One half of the insulating cover round a robot's upper arm keeps a conductor that brushes the arm off its metal; 120 are needed a year. Take the datum where the arm's 92 mm tube crosses the shoulder axis, x toward the elbow and z along the shoulder axis. The elbow axis is parallel, at x = 370. The shoulder joint is 148 mm across and ends at z = -54; the elbow joint is 116 mm across only at its flange, above z = 50; at its closed end it has a 98 mm rim down to z = -40 and a 79 mm crown down to z = -43. The tube's sockets are 102 mm across. The neighbouring covers turn past this one, 175 mm across from z = 88.5 at the shoulder and 152 mm across from z = 75 at the elbow. The other half meets it on the plane of both axes. Six screws, each under a 7.5 mm sealing plug, enter square to that plane at x = 102 and 268, z = ±51, and at x = 425, z = 19 and -18.

The cover carries only knocks, but it must be closed, light and smooth. I form it from ABS sheet with a 3 mm wall: 120 a year suit a simple vacuum mould. Parting on the plane of both axes leaves each half open at its widest, so it lifts off the mould, and the closed ends get 1.5° of draft.

The barrels are 178 and 152 mm across, to run on into the neighbouring covers. Between them the arm narrows to 128 mm, which leaves 10 mm from the wall to the tube's sockets for what is bonded inside. The edges stop at z = 87 and 73, so the turning gaps are 1.5 and 2 mm. Blends of 15 mm where the barrels meet the arm, and 6 mm round the closed ends, help the sheet to stretch evenly. The trimmed edge stays 0.2 mm short of the parting plane for the sealing bead. The six 7.5 mm holes are cut after forming.

CAD program (CadQuery, mm):

```python
"""Upper arm shell A."""

import math
import cadquery as cq

TAPPING_HEAD = 7.5
UPPER_ARM = 370
SHELL_WALL = 3
SPLIT = 0.2
BLEND = 15
END_DRAFT = 1.5
SHOULDER_R = 89
UPPER_R = 64
ELBOW_R = 76
SHOULDER_SEAM = 87
ELBOW_SEAM = 73
SHOULDER_END = dict(radius=SHOULDER_R, at=83, slope=0.37, face=62, tilt=0, shift=0)
ELBOW_END = dict(radius=ELBOW_R, at=60, slope=0.35, face=60, tilt=15, shift=12)
RIM_ROUND = 6
UPPER_RIBS = (102, 268)
RIB_INSET = 13
BLOCK_INSET = 21
BOSS_GRIP = 5
ELBOW_BLOCKS = (19, -18)


def both(value):
    return -value, value


def block(x, y, z):
    """A box between the given ends."""
    return (
        cq.Workplane("XY")
        .box(x[1] - x[0], y[1] - y[0], z[1] - z[0], centered=False)
        .translate((x[0], y[0], z[0]))
    )


def barrel(radius):
    return cq.Workplane("XY", origin=(0, 0, -100)).circle(radius).extrude(220)


def beyond_end(radius, at, slope, face, tilt, shift, wall, draft):
    """All that lies beyond a barrel's closed end."""
    face, reach = face - wall * math.tan(math.atan(slope) / 2), radius + shift + 9
    return (
        cq.Workplane("XZ")
        .polyline([(0, wall), (face, wall), (reach, wall + (reach - face) * slope), (reach + 30, -120), (0, -120)])
        .close()
        .revolve(360, (0, 0, 0), (0, 1, 0))
        .rotate((0, 0, 0), (1, 0, 0), draft)
        .translate((shift, 0, 0))
        .rotate((0, 0, 0), (0, 1, 0), tilt)
        .translate((0, 0, -at))
    )


def bevel_rims(part):
    """Where the ends' bevels meet the barrels."""
    planes = part.faces("%PLANE").edges().vals()
    return (
        part.faces("%CONE")
        .edges("not %LINE")
        .filter(lambda edge: not any(edge.isSame(other) for other in planes))
    )


def upper_arm_body(wall, past=0, parting=SPLIT):
    shoulder = barrel(SHOULDER_R - wall).rotate((0, 0, 0), (0, 0, 1), 180)
    elbow = barrel(ELBOW_R - wall).translate((UPPER_ARM, 0, 0))
    neck = cq.Workplane("YZ").circle(UPPER_R - wall).extrude(UPPER_ARM)

    shoulder_end = beyond_end(**SHOULDER_END, wall=wall, draft=END_DRAFT)
    # the far end's neck points back along -x
    elbow_end = (
        beyond_end(**ELBOW_END, wall=wall, draft=-END_DRAFT)
        .rotate((0, 0, 0), (0, 0, 1), 180)
        .translate((UPPER_ARM, 0, 0))
    )

    body = (
        shoulder.union(elbow)
        .union(neck)
        .edges("%BSPLINE")
        .fillet(BLEND + wall)
        .intersect(block(both(700), (parting, 200), (-200, SHOULDER_SEAM + past)))
        .cut(shoulder_end)
        .cut(elbow_end)
    )
    return bevel_rims(body).fillet(RIM_ROUND - wall)


def upper_arm_screws():
    return [(x, z) for x in UPPER_RIBS for z in both(UPPER_R - RIB_INSET)] + [(UPPER_ARM + ELBOW_R - BLOCK_INSET, z) for z in ELBOW_BLOCKS]


trim = block((UPPER_ARM / 2, 600), both(200), (ELBOW_SEAM, 200))
screw_heads = (
    cq.Workplane("XZ", origin=(0, BOSS_GRIP, 0))
    .pushPoints(upper_arm_screws())
    .circle(TAPPING_HEAD / 2)
    .extrude(-(100 - BOSS_GRIP))
)

result = (
    upper_arm_body(0)
    .cut(upper_arm_body(SHELL_WALL, 10, -1))
    .cut(trim)
    .cut(screw_heads)
)
```
